A wafer rinser overflows on all four sides so that particles float away evenly. This strip forms the overflow edge along each long side.

- Stands on a flat PP flange, its inner face in line with the edge of the mouth, which is 300 x 270 mm. Welded.
- Two shorter strips, 270 long and 6 thick, stand outside the mouth's short edges. The long strips close the corners.
- Water must start to spill 10 mm above the flange.
- Total overflow is 11 L/min round the whole mouth. It must stay even if the bench stands slightly out of level.
- Behind the rear strip, hinge lugs begin 7 mm from the mouth's edge. There are two, 25 mm wide, with their middles 43 mm either side of the strip's.
- Before the front strip stands the lid's rest, a plate 120 mm wide, 6 thick and 54 high, welded to the flange. It is centred on the strip, and its back is 8 mm from the mouth's edge.
- DI water with traces of acid.
- 40 a year.

Over a plain edge 1140 mm long, 11 L/min runs as a film only about 2 mm deep, so a tilt of 2 mm would dry out one side. Notches gather the water into many narrow streams with more depth, which tilt upsets less.

The strip is 312 mm long: the mouth's 300 plus the 6 mm thickness of a short strip at each end. It is 16 mm high with eleven scallops at 25 mm pitch, cut as arcs of 16 mm diameter. They reach 6 mm down and so set the spill level at 10 mm. Round notches suit a router and leave no sharp corners to hold dirt.

Natural PP sheet of 6 mm welds to the flange and leaves 1 mm to the hinge lugs. Each lug faces one notch, near the lug's outer end, and the water gets round it.

At the front the middle five notches open onto the lid's rest, 2 mm away. Behind a closed foot their share, five of the 40 notches round the mouth or about 1.4 L/min, would have to stand over 20 mm deep in that gap to run off at its two ends, more than twice the spill level, so these notches would back up. The rest's designer is therefore asked to cut it open at its foot, 20 mm high over its whole width, but for two legs 9 mm wide. Centred 37.5 mm either side of the middle, they stand between notches, where the strip leaves 9.5 mm at its top edge, and the water runs off under the rest. The front overflow is even only with that opening. As drawn the rest's foot is still closed and the front overflow isn't even, so the rest must be cut open before the strips are made.

CAD program (FreeCAD, mm):

```python
"""Long rinser weir, drawn lying flat: x from its middle, y up from the flange, z through the sheet."""

import FreeCAD as App
import Part
from FreeCAD import Vector


def row(middle, pitch, count):
    return [middle + pitch * (k - (count - 1) / 2) for k in range(count)]


THIN = 6
WALL = 10
RINSER_PLAN_W = 320
SCALLOP_D, SCALLOP_DEPTH, SCALLOP_PITCH = 16, 6, 25  # in the weirs' crests
RINSER_MOUTH_W = RINSER_PLAN_W - 2 * WALL
RINSER_WEIR_H = 16


def scallops(width, crest, t):
    """Even out the overflow along a weir."""
    return [Part.makeCylinder(SCALLOP_D / 2, t, Vector(x, crest + SCALLOP_D / 2, 0))
            for x in row(0, SCALLOP_PITCH, int(width / SCALLOP_PITCH) - 1)]


length = RINSER_MOUTH_W + 2 * THIN

part = Part.makeBox(length, RINSER_WEIR_H, THIN, Vector(-length / 2, 0, 0))
part = part.cut(scallops(length, RINSER_WEIR_H - SCALLOP_DEPTH, THIN))

result = part
Part.show(result)
```
